- Fixed foot of a palletizing robot that carries 180 kg at 3.2 m. 800 a year.
- Datum: mounting face z = 0, slewing axis x = y = 0, front +y.
- Pedestal: eight M24 on an 896 mm circle, 8.3° either side of each diagonal; 20 mm pins on the same circle, at both ends of one diagonal.
- Slewing reducer on top: output face at z = 215, 340 mm pilot, 18 M16 on a 290 mm circle, inserted from below. Peak torque 11 kN m. An 8 mm dowel at x = 145 clocks it, and its 470 mm case flange turns above z = 240. A cable tube of 115 mm bore opens downward through it; the tube's flange, 140 mm across and 4 mm thick, is let into the base.
- Connection box at y = −340: M6 at x = ±140, z = 33 and 343. Cables pass from it to the tube.
- End stop: a lever 56 mm wide pivots, 278 mm from its tip, on a 25 mm screw at z = 70, between y = 248 and 328. It tips 23° each way onto buffers 120 x 76 x 90 mm, which press with 385 kN. Two M6, 36 mm apart, hold each buffer. A finger on the turning column tips the lever; it sweeps a radius of 312 mm from z = 283 up.
- Zeroing cartridge: M10, pointing at the slewing axis from x = −277, y = 0, z = 258.
- Conduit clamp: on a pad at y = −286, z = 44, held from below by two M8 112 mm apart.
- Oil drain: a hose from the reducer's underside at x = 0, y = 100 to an M16x1.5 valve at x = −172, y = 324, z = 62.
- Fork tines up to 140 x 60 mm must lift the robot.

The base joins a wide bolt pattern to a much smaller reducer and must leave its middle free for cables. That suits a hollow ductile-iron sand casting, open below and milled on both faces.

- The 30 mm flange is 830 mm square with its corners cut to a 1,000 mm circle, which leaves 52 mm outside the bolt circle. Its underside is relieved inside about 730 mm, so only the rim bears and it doesn't rock.
- A 30 mm plate carries the reducer. Its bolts hold 18 x 100 kN x 0.12 x 0.145 m = 31 kN m by friction, against 11.
- Fork pockets 158 mm wide, with 136 mm of clear height, run right through on either side of the cable room, with at least 14 mm of wall between.
- A neck at the rear backs the connection box, with a 300 x 150 mm cable window.
- The lever tips in a vee-shaped pocket cast into the front. The walls behind the buffers are 32 mm thick, and both side walls hold the pivot screw. A 10 mm hole drains the pocket.

The model, in build123d:

```python
"""Base."""

import functools
import math
from collections import namedtuple
from build123d import *

SHOULDER_X, SHOULDER_Z = 350, 675
LINK_LENGTH = 1350
ARM_LENGTH, ARM_RISE = 1220, 60
WRIST_X, WRIST_DROP = 280, 250
STOCK, DRAFT = 3, 1.5  # on machined faces; degrees on walls that the pattern forms
CLEARANCE = {3: 3.4, 4: 4.5, 5: 5.5, 6: 6.6, 8: 9, 10: 11, 12: 13.5, 14: 15.5, 16: 17.5, 24: 25}
PITCH = {3: 0.5, 4: 0.7, 5: 0.8, 6: 1, 8: 1.25, 10: 1.5, 12: 1.75, 14: 2, 16: 2, 18: 2.5, 20: 2.5, 24: 3}
TAP_DRILL = {3: 2.5, 4: 3.3, 5: 4.2, 6: 5, 8: 6.8, 10: 8.5, 12: 10.2, 14: 12, 16: 14, 18: 15.5, 20: 17.5, 24: 21}
Bolts = namedtuple("Bolts", "count size circle length")
Motor = namedtuple("Motor", "square length pilot flange bolts spline shaft")
Reducer = namedtuple("Reducer", "flange pilot output near far length case_bolts output_bolts wall bore sun crank room deck motor offset angle")
LARGE = Motor(180, 290, 114.3, 16, Bolts(4, 12, 200, 30), (23, 28, 6), 35)  # spline ISO 14, 6 x 23 x 28
SMALL = Motor(130, 230, 110, 12, Bolts(4, 8, 145, 25), (16, 20, 4), 25)  # spline ISO 14, 6 x 16 x 20
A1 = Reducer(470, 400, 340, 25, 60, 115, Bolts(24, 12, 436, 55), Bolts(18, 16, 290, 55), 30, 126, 75, 118, 165, 190, LARGE, 174, 123)
A2 = Reducer(390, 330, 270, 22, 50, 125, Bolts(24, 12, 360, 50), Bolts(18, 16, 210, 55), 30, 0, 20, 76, 150, 175, LARGE, 0, 180)
A3 = Reducer(326, 274, 224, 22, 48, 112, Bolts(24, 12, 300, 50), Bolts(18, 12, 190, 50), 30, 0, 20, 64, 135, 165, LARGE, 0, 0)
A5 = Reducer(224, 184, 140, 16, 35, 72, Bolts(16, 8, 204, 35), Bolts(12, 10, 112, 45), 25, 0, 14, 40, 92, 112, SMALL, 0, 0)
A6 = Reducer(250, 210, 168, 16, 30, 66, Bolts(12, 8, 230, 30), Bolts(12, 8, 140, 25), 13, 71, 42, 60, 105, 128, SMALL, 110, 94)
RIM = 6
DOWEL = 8
DOWEL_LENGTH = 16
CABLE_TUBE_WALL, CABLE_TUBE_LIPS, CABLE_TUBE_FLANGE = 5, {A1: 140, A6: 92}, 4
THICK_WASHER = (10.5, 25, 4)  # DIN 7349, under M10 heads on aluminium: 42 kN press with 106 MPa
FEELER = 40
FEELER_GAP = 2
BASE_BUFFER = (120, 76, 90)
WRIST_BUFFER = (48, 30, 56)
BUFFER_SCREWS = 36
WRIST_BUFFER_SCREWS = 24
FINGER_REACH = 312
FINGER_GAP, FINGER_FLOOR = 6, 274  # the base's room beside it, and that room's floor
LEVER_WIDTH = 56
LEVER_HUB = 64
LEVER_TILT = 23
LEVER_Y = 248
LEVER_Z = 70
LEVER_BUFFER = 180
LEVER_POCKET, BULGE = 80, 15  # the pocket's width at the pivot, and the room on either side for a buffer's bulge
POCKET_WALL, POCKET_END, POCKET_FLOOR = 20, 32, 33  # its side walls, the walls behind the buffers, and the height of its floor
LEVER_SCREW = (25, 120, 20, 27)  # shoulder and its length, thread and its length; the shoulder lies in both side walls
BASE, BASE_ROUND, BASE_FLANGE, BASE_TOP = 830, 1000, 30, 218
BASE_FOOT, BASE_CROWN = ((408, 190), (200, 325)), ((384, 110), (190, 238))  # corners of the body, below and above
BASE_BOLT_CIRCLE = 896
BASE_BOLT_SPREAD = 8.3
BASE_PIN = 20
DRAIN, DRAIN_OUTLET = [(0, 100)], (-172, 324, 62)  # of A1: in its carrier, and where its hose ends outside
POCKET_X, POCKET_WIDTH, POCKET_Z, POCKET_HEIGHT = 293, 158, 122, 156
COLLAR, COLLAR_BORE, COLLAR_TOP = 524, 492, 252
BOX_WIDTH = 380
BOX_TOP = 372
BOX_FRONT = -340
BOX_SCREW_X = 140
BOX_SCREW_Z = (33, 343)
FLANGE_T = 22
Holder = namedtuple("Holder", "bore height width screws size foot")
WIDE = Holder(72, 52, 40, 112, 8, 17)
X, Y, Z = Vector(1, 0, 0), Vector(0, 1, 0), Vector(0, 0, 1)
ADD, CUT = Mode.ADD, Mode.SUBTRACT


def facing(at, way, along=None):
    """A work plane at a point, looking out along way."""
    way = Vector(way)
    return Plane(origin=at, z_dir=way, x_dir=along or (Y if abs(way.X) > 0.999 else X - way * way.X / way.length ** 2))


def back(plane, z=0):
    """The plane at height z of another, looking the other way."""
    return Plane(origin=plane.from_local_coords((0, 0, z)), x_dir=plane.x_dir, z_dir=-plane.z_dir)


def polar(radius, angle):
    return radius * math.cos(math.radians(angle)), radius * math.sin(math.radians(angle))


def circle_of(bolts):
    return [polar(bolts.circle / 2, (k + 0.5) * 360 / bolts.count) for k in range(bolts.count)]


def pair(apart):
    return [(-apart / 2, 0), (apart / 2, 0)]


def corners(dx, dy):
    return [(i * dx / 2, j * dy / 2) for i in (-1, 1) for j in (-1, 1)]


def lean(height, draft=DRAFT):
    """How much wider a drafted feature is at its root."""
    return 2 * height * math.tan(math.radians(draft))


def rod(d, z0, z1, plane=Plane.XY, mode=ADD, spots=((0, 0),), edge=0, draft=0):
    """Cylinders square to a plane, with draft or rounded edges if asked."""
    with BuildPart() as one:
        with BuildSketch(Plane.XY.offset(z0)):
            Circle((d + lean(z1 - z0, draft)) / 2)
        extrude(amount=z1 - z0, taper=draft)
        if edge:
            fillet(one.edges().filter_by(GeomType.CIRCLE), edge)
    add([plane.location * Pos(*spot) * one.part for spot in spots], mode=mode)


def block(length, width, z0, z1, plane=Plane.XY, mode=ADD, radius=0, at=(0, 0), edge=0, draft=0):
    """A block square to a plane, with round corners, a rounded top edge and draft if asked."""
    more = lean(z1 - z0, draft)
    with BuildPart() as one:
        with BuildSketch(Plane.XY.offset(z0)):
            RectangleRounded(length + more, width + more, radius + more / 2) if radius else Rectangle(length + more, width + more)
        extrude(amount=z1 - z0, taper=draft)
        if edge:
            fillet(one.edges().group_by(Axis.Z)[-1], edge)
    add(plane.location * Pos(*at) * one.part, mode=mode)


def prism(outline, z0, z1, plane=Plane.XY, mode=ADD, radius=0, draft=0):
    """An outline extruded square to a plane, with round corners and draft if asked."""
    with BuildPart() as one:
        with BuildSketch(Plane.XY.offset(z0)) as face:
            Polygon(*outline, align=None)
            if radius:
                fillet(face.vertices(), radius)
        extrude(amount=z1 - z0, dir=Z, taper=draft)
    add(plane.location * one.part, mode=mode)


def revolved(profile):
    """A solid of revolution about z, from (diameter, z) corners; a third number rounds that corner."""
    with BuildPart() as solid:
        with BuildSketch(Plane.XZ) as half:
            Polygon(*[(c[0] / 2, c[1]) for c in profile], align=None)
            for d, z, radius in (c for c in profile if len(c) == 3):
                fillet(half.vertices().sort_by_distance((d / 2, z))[0], radius)
        revolve(axis=Axis.Z)
    return solid.part


def turned(profile, plane=Plane.XY, mode=ADD):
    add(plane.location * revolved(profile), mode=mode)


Seat = namedtuple("Seat", "plane d rise cored lead bored", defaults=(0, 0, False))  # a round face or bore: its height, the cast hole in it, its lead-in; bored to IT6
Groove = namedtuple("Groove", "plane d width")  # in a bore, from the plane outward
Pad = namedtuple("Pad", "plane length width rise")  # a flat with round ends
Flank = namedtuple("Flank", "plane length rise")  # an upright face along the plane's x, with the stock on its +y side
Holes = namedtuple("Holes", "plane spots d depth kind pitch", defaults=("drill", None))  # drill, tap, ream or spot (face); depth at the full size; pitch if fine
CENTRE = [(0, 0)]


def drilling(holes):
    """The drill's size and its depth at full diameter."""
    if holes.kind == "tap":
        return holes.d - holes.pitch if holes.pitch else TAP_DRILL[holes.d], holes.depth + 3 * (holes.pitch or PITCH[holes.d])
    return (holes.d - (0.5 if holes.d > 13 else 0.2), holes.depth + 2) if holes.kind == "ream" else (holes.d, holes.depth)


def machine(features):
    """Cuts faces, seats and holes from the part in hand."""
    faces, taps, drills = [], [], []
    for f in features:
        if isinstance(f, Seat):
            mouth = [(f.d, f.rise - f.lead), (f.d + 2 * f.lead, f.rise)] if f.lead else [(f.d, f.rise)]
            faces.append(f.plane.location * revolved([(0, 0), (f.d, 0), *mouth, (0, f.rise)]))
        elif isinstance(f, Groove):
            faces.append(Solid.make_cylinder(f.d / 2, f.width, f.plane))
        elif isinstance(f, Flank):
            faces.append(f.plane.location * Pos(-f.length / 2, 0) * Solid.make_box(f.length, STOCK + 1, f.rise))
        elif isinstance(f, Pad):
            with BuildSketch(f.plane) as flat:
                SlotOverall(f.length, f.width)
            faces.append(extrude(flat.sketch, amount=f.rise, dir=f.plane.z_dir, mode=Mode.PRIVATE))
        else:
            d, depth = drilling(f)
            step = [(f.d, -f.depth), (d, -f.depth)] if d < f.d else []
            hole = revolved([(0, 1), (f.d, 1), *step, (d, -depth), (0, -depth - 0.3 * d * (f.kind != "spot"))])
            (taps if f.kind == "tap" else drills).extend(f.plane.location * Pos(*spot) * hole for spot in f.spots)
    for cutters in (faces, taps, drills):
        if cutters:
            add(cutters, mode=CUT)


CASE_AT = {A1: facing((0, 0, 215), Z), A2: facing((SHOULDER_X, -150, SHOULDER_Z), Y), A3: facing((0, -130, 0), Y),
           A5: facing((0, -15, 0), Y), A6: facing((WRIST_X, 0, FLANGE_T - WRIST_DROP), Z)}
OUTPUT_AT = {A1: CASE_AT[A1], A2: facing((0, CASE_AT[A2].origin.Y, 0), Y), A3: facing((0, CASE_AT[A3].origin.Y, LINK_LENGTH), Y),
             A5: facing((ARM_LENGTH, CASE_AT[A5].origin.Y, ARM_RISE), Y), A6: facing((0, 0, FLANGE_T), Z)}


def dowel_spot(r):
    return [(r.output / 2 - DOWEL if r is A6 else r.output_bolts.circle / 2, 0)]


def bolt_land(r):
    """Inside and outside of the ring on which the output bolts bear."""
    return r.output_bolts.circle - 40, r.output_bolts.circle + (32 if r is A5 else 28)


def output_plate(r):
    """The cast plate that a carrier is bolted to: a rim for its pilot, a land for the bolts on either side, a thinner middle."""
    inner, outer = bolt_land(r)
    rim, low = r.output + 30, -r.wall + STOCK
    rod(r.output - 2 * STOCK, low + 1, RIM + 20, OUTPUT_AT[r], CUT)
    middle = [(inner, STOCK), (inner - 12, -STOCK), (0, -STOCK)] if not r.bore else [(0, STOCK)]
    turned([(0, low), (inner - 12, low), (inner, -r.wall - STOCK), (outer, -r.wall - STOCK), (outer + 8, low), (rim + 2, low), (rim, RIM + STOCK),
            (r.output - 2 * STOCK, RIM + STOCK), (r.output - 2 * STOCK - 1, STOCK), *middle], OUTPUT_AT[r])


def output_cuts(r):
    face, (inner, outer) = OUTPUT_AT[r], bolt_land(r)
    cored = r.bore - 2 * CABLE_TUBE_WALL if r.bore else inner - 12
    return [Seat(face.offset(RIM), r.output + 36, STOCK + 1, r.output - 2 * STOCK), Seat(face, r.output, RIM, cored, 1),
            Holes(back(face, -r.wall - STOCK), circle_of(r.output_bolts), THICK_WASHER[1] + 1, STOCK, "spot") if r in (A2, A5) else Seat(back(face, -r.wall), outer + 6, STOCK + 1, inner - 12),
            Holes(face, circle_of(r.output_bolts), CLEARANCE[r.output_bolts.size], r.wall + STOCK + 1),
            Holes(face, dowel_spot(r), DOWEL, DOWEL_LENGTH / 2, "ream")]


def cartridge_holes(plane, depth):
    return [Holes(plane, CENTRE, 10, 19, "tap"), Holes(plane, CENTRE, max(7, depth / 10), depth)] if depth > 30 else [Holes(plane, CENTRE, 10, depth, "tap")]


def swung(plane, angle):
    """A level joint's plane, with its x turned from forward toward up."""
    return Plane(plane.location * Rot(0, 0, -angle))


def buffer_spots(buffer):
    return [(0, y) for y, _ in pair(WRIST_BUFFER_SCREWS)] if buffer is WRIST_BUFFER else pair(BUFFER_SCREWS)


def buffer_holes(buffer, seats):
    return [Holes(seat, buffer_spots(buffer), 6, 12, "tap") for seat in seats]


BASE_BOLTS = [polar(BASE_BOLT_CIRCLE / 2, corner + way * BASE_BOLT_SPREAD) for corner in range(45, 360, 90) for way in (-1, 1)]
BASE_PINS = [polar(BASE_BOLT_CIRCLE / 2, corner) for corner in (-45, 135)]
BASE_TOOLING = corners(444, 770) + corners(784, 464)  # hold the casting on the machine
BOX_FACE = facing((0, BOX_FRONT, 0), -Y)
BOX_SCREWS = [(x, z) for x in (-BOX_SCREW_X, BOX_SCREW_X) for z in BOX_SCREW_Z]
BASE_HOLDER = facing((0, -286, 44), Z)
BASE_CARTRIDGE = facing((-A1.flange / 2 - FEELER_GAP - FEELER, 0, COLLAR_TOP + 6), -X)
LEVER_SEAT, DRAIN_FACE, DRAIN_WALL = facing((0, LEVER_Y, LEVER_Z), Y), facing(DRAIN_OUTLET, Y), 40
POCKET_FACE = LEVER_SEAT.offset(LEVER_POCKET + POCKET_WALL)
LEVER_THREAD = POCKET_FACE.offset(2 - LEVER_SCREW[1])
LEVER_BUFFERS = [Plane(swung(LEVER_SEAT, 90 + way * LEVER_TILT).location * facing((LEVER_BUFFER, -way * (LEVER_WIDTH / 2 + BASE_BUFFER[2]), LEVER_POCKET / 2), Y * way, Z).location)
                 for way in (1, -1)]
BASE_WINDOW = (300, 150, 119)  # width, height and middle of the cable way into the connector box
BASE_CUTS = [
    Seat(facing((0, 0, 0), -Z), BASE_ROUND + 10, STOCK + 1, 700), *output_cuts(A1),
    Seat(OUTPUT_AT[A1].offset(-CABLE_TUBE_FLANGE), CABLE_TUBE_LIPS[A1], CABLE_TUBE_FLANGE, A1.bore - 2 * CABLE_TUBE_WALL, 0.5),
    *[Seat(facing((x, y, BASE_FLANGE), Z), 50, STOCK + 1) for x, y in BASE_BOLTS],
    Holes(facing((0, 0, 0), -Z), BASE_BOLTS, CLEARANCE[24], BASE_FLANGE + 5),
    Holes(facing((0, 0, 0), -Z), [(x, -y) for x, y in BASE_PINS], BASE_PIN, BASE_FLANGE + 5, "ream")]
BASE_JIG = [Holes(facing((0, 0, BASE_FLANGE + STOCK), Z), BASE_TOOLING, 6.6, BASE_FLANGE + 10), Holes(BOX_FACE, BOX_SCREWS, 6, 12, "tap"),
            *cartridge_holes(BASE_CARTRIDGE, 34), Holes(facing((0, BASE_HOLDER.origin.Y, 22), -Z), pair(WIDE.screws), CLEARANCE[8], 25),
            *buffer_holes(BASE_BUFFER, LEVER_BUFFERS), Holes(DRAIN_FACE, CENTRE, 16, DRAIN_WALL + 6, "tap", 1.5),
            Holes(POCKET_FACE, CENTRE, LEVER_SCREW[0], LEVER_SCREW[1] - 2), Holes(LEVER_THREAD, CENTRE, LEVER_SCREW[2], LEVER_SCREW[3] + 12, "tap"),
            Holes(facing((0, LEVER_Y + LEVER_POCKET / 2, 16), -Z), CENTRE, 10, POCKET_WALL)]  # lets water out of the pocket


def base_outline(z, points, radius):
    (x0, y0), (x1, y1) = points
    with BuildSketch(Plane.XY.offset(z)) as outline:
        Polygon((x0, -y0), (x0, y0), (x1, y1), (-x1, y1), (-x0, y0), (-x0, -y0), (-x1, -y1), (x1, -y1), align=None)
        fillet(outline.vertices(), radius)
    return outline.sketch


def neck_room():
    """The core that hollows the neck behind the connector box"""
    with BuildPart() as room:
        block(BOX_WIDTH - 40, 170, -116, 5, BOX_FACE, radius=20, at=(0, 243))
        turned([(0, 100), (COLLAR + 6, 100), (COLLAR + 6, COLLAR_TOP + 4), (2 * FINGER_REACH + 44, COLLAR_TOP + 4), (2 * FINGER_REACH + 44, 340), (0, 340)], mode=CUT)
        block(170, 100, COLLAR_TOP + 4, 340, mode=CUT, at=(0, BOX_FRONT))
    return room.part


def pocket_outline(behind, above, below, foot):
    """The vee in which the stop lever tips, so far behind, above and below the buffers' seats. foot: its lowest corner."""
    half = BASE_BUFFER[0] / 2
    corner = lambda radius: Vector(LEVER_WIDTH / 2 + BASE_BUFFER[2] + behind, radius).rotate(Axis.Z, -LEVER_TILT) + Y * LEVER_Z
    side = [foot, *[(p.X, p.Y) for p in map(corner, (LEVER_BUFFER - half - below, LEVER_BUFFER + half + above))]]
    return side + [(-x, z) for x, z in side[::-1]]


def pocket_body(outline, wall, corner, edge):
    half = LEVER_POCKET / 2 + BULGE + wall
    with BuildPart() as pocket:
        prism(outline, -half, half, Plane.XZ.offset(-LEVER_Y - LEVER_POCKET / 2), radius=corner)
        fillet(pocket.faces().filter_by(Plane.XZ).edges(), edge)
    return pocket.part


@functools.cache
def cast_base():
    with BuildPart() as base:
        loft([base_outline(BASE_FLANGE, BASE_FOOT, 24), base_outline(BASE_TOP, BASE_CROWN, 24)])
        fillet(base.edges().group_by(Axis.Z)[-1], 14)
        for x in (-POCKET_X, POCKET_X):  # fork pockets, with rounded mouths
            block(POCKET_WIDTH, POCKET_HEIGHT, -BASE / 2, BASE / 2, Plane.XZ, CUT, 20, (x, POCKET_Z))
        fillet([edge for face in base.faces() for mouth in face.inner_wires() for edge in mouth.edges()], 3)
        with BuildSketch(back(Plane.XY, BASE_FLANGE + STOCK)) as flange:
            Rectangle(BASE, BASE)
            Circle(BASE_ROUND / 2, mode=Mode.INTERSECT)
            fillet(flange.vertices(), 60)
        extrude(amount=BASE_FLANGE + 2 * STOCK, taper=DRAFT)
        block(BOX_WIDTH + 6, 200, -10, BASE_FLANGE + 10, mode=CUT, at=(0, BOX_FRONT - 100))
        rod(COLLAR, 180, COLLAR_TOP, edge=6, draft=DRAFT)
        foot = (BOX_WIDTH + lean(BOX_TOP - 22)) / 2
        prism([(-foot, 22), (foot, 22), (BOX_WIDTH / 2, BOX_TOP), (-BOX_WIDTH / 2, BOX_TOP)], -180, 0, BOX_FACE, radius=4)  # neck for the connector box
        block(36, 44, -37, 0, BASE_CARTRIDGE, radius=10, at=(0, 8))
        swing = 2 * (FINGER_REACH + FINGER_GAP)
        turned([(0, FINGER_FLOOR), (swing, FINGER_FLOOR, 5), (swing + 5, BOX_TOP + 5), (0, BOX_TOP + 5)], mode=CUT)  # the stop finger and the A1 motor's boss swing here
        with BuildSketch(Plane.XY.offset(-10)):  # open below
            RectangleRounded(400, 550, 40)
            with Locations((0, -280)):
                Rectangle(180, 70, mode=CUT)
        extrude(amount=BASE_HOLDER.origin.Z + 10, mode=CUT)
        with BuildSketch(Plane.XY.offset(BASE_HOLDER.origin.Z)):
            RectangleRounded(400, 604, 40)
        with BuildSketch(OUTPUT_AT[A1].offset(STOCK - A1.wall + 6)):
            RectangleRounded(396, 468, 40)
        loft(mode=CUT)
        turned([(0, -10), (740, -10), (700, 22), (0, 22)], mode=CUT)  # relief under the flange
        rod(24, -10, 8, mode=CUT, spots=BASE_TOOLING, draft=2 * DRAFT)
        block(*BASE_WINDOW[:2], -140, 5, BOX_FACE, CUT, 24, (0, BASE_WINDOW[2]))
        add(neck_room(), mode=CUT)
        add(pocket_body(pocket_outline(POCKET_END, 2, POCKET_WALL + 10, (96, 16)), POCKET_WALL, 14, 10))  # for the stop lever
        add(pocket_body(pocket_outline(0, 60, 10, (36, POCKET_FLOOR)), 0, 9, 8), mode=CUT)
        for z0, z1 in ((-BULGE - POCKET_WALL - 14, 0), (LEVER_POCKET, LEVER_POCKET + BULGE + 1)):
            rod(LEVER_HUB + 16, z0, z1, LEVER_SEAT)
        rod(44, 0, 30, POCKET_FACE, CUT)
        turned([(0, BASE_TOP - 2), (COLLAR_BORE, BASE_TOP - 2, 5), (COLLAR_BORE + 8, BOX_TOP + 5), (0, BOX_TOP + 5)], mode=CUT)
        block(190, 80, BASE_TOP - 2, BOX_TOP, mode=CUT, at=(0, LEVER_Y))  # the collar is open here
        rod(34, -DRAIN_WALL, 0, DRAIN_FACE)
        output_plate(A1)
        rod(A1.bore - 2 * CABLE_TUBE_WALL, -50, 20, OUTPUT_AT[A1], CUT)
        rod(32, -50, 20, OUTPUT_AT[A1], CUT, DRAIN)
    return base.part


with BuildPart() as base:
    add(cast_base())
    machine(BASE_CUTS + BASE_JIG)

result = base.part
```
